A linear slide runs on two of these rods, which reach out of a fixed housing and carry a tool plate. Distances are from the floor of the rod's seat in that plate.

- Seat: 9.97 H7, 10 mm deep. An M6x16 screw comes through the floor, and 13.5 mm of it enters the rod.
- Two sealed ball bushings for a 10 h6 shaft. Their far end lies 94.5 mm away with the slide in and 294.5 mm at the end of its 200 mm stroke. The stroke may begin up to 12 mm late, and the balls must still be carried.
- The rod is fed into the bushings from the front, past lip seals.
- Load: 19.3 Nm of bending at the seat's mouth, 450 N at the front bushing.
- Free space ends at 340 mm.
- Dry hall, no oiling.
- Quantity: 4,000 a year.

Balls running on the rod call for a hard, smooth, true surface, and induction-hardened, hard-chromed shafting is sold that way, finished to 10 h6. I only saw it, face and taper the ends and tap one, so the running surface needs no grinding.

The length is 309 mm. The far bushing ends at 294.5 mm; 12 mm for a late start and a 1.5 mm lead-in bring that to 308.

The rear tip tapers at 20 degrees over 1.5 mm, down to 8.9 mm, so that it opens the seals and lifts the balls instead of cutting them. The front end has the same angle over 0.6 mm to start the press.

The M6 thread is 17 mm deep in a 21 mm hole, cut in the soft core. It runs past the seat's mouth, so the bending there meets a hollow section: 19,300 / 85 = 227 MPa, which the steel carries.

CAD program (OpenSCAD, mm):

```openscad
// Guide rod.

$fn = 96;

eps = 0.01;

LEAD_IN = 0.3;
M6 = 6;
M6_PITCH = 1;
ROD_D = 10;  // h6 over its hard chrome, 60 HRC
ROD_L = 309;
ROD_TIP = 1.5;  // lead-in for the bushings' seals and balls
ROD_TIP_ANGLE = 20;
ROD_NOSE = 0.6;  // lead-in for the press, at the same angle
ROD_THREAD_DEPTH = 17;
ROD_DRILL_DEPTH = 21;

module rod_blank() {
    r = ROD_D / 2;
    rotate_extrude()
        polygon([
            [0, -ROD_L],
            [r - ROD_TIP * tan(ROD_TIP_ANGLE), -ROD_L],
            [r, -ROD_L + ROD_TIP],
            [r, -ROD_NOSE],
            [r - ROD_NOSE * tan(ROD_TIP_ANGLE), 0],
            [0, 0]
        ]);
}

// M6 thread in the soft core
module threaded_hole() {
    drill_r = (M6 - M6_PITCH) / 2;
    rotate_extrude()
        polygon([
            [0, -ROD_DRILL_DEPTH],
            [drill_r, -ROD_DRILL_DEPTH],
            [drill_r, -ROD_THREAD_DEPTH],
            [M6 / 2, -ROD_THREAD_DEPTH],
            [M6 / 2, -LEAD_IN],
            [M6 / 2 + LEAD_IN + eps, eps],
            [0, eps]
        ]);
}

difference() {
    rod_blank();
    threaded_hole();
}
```
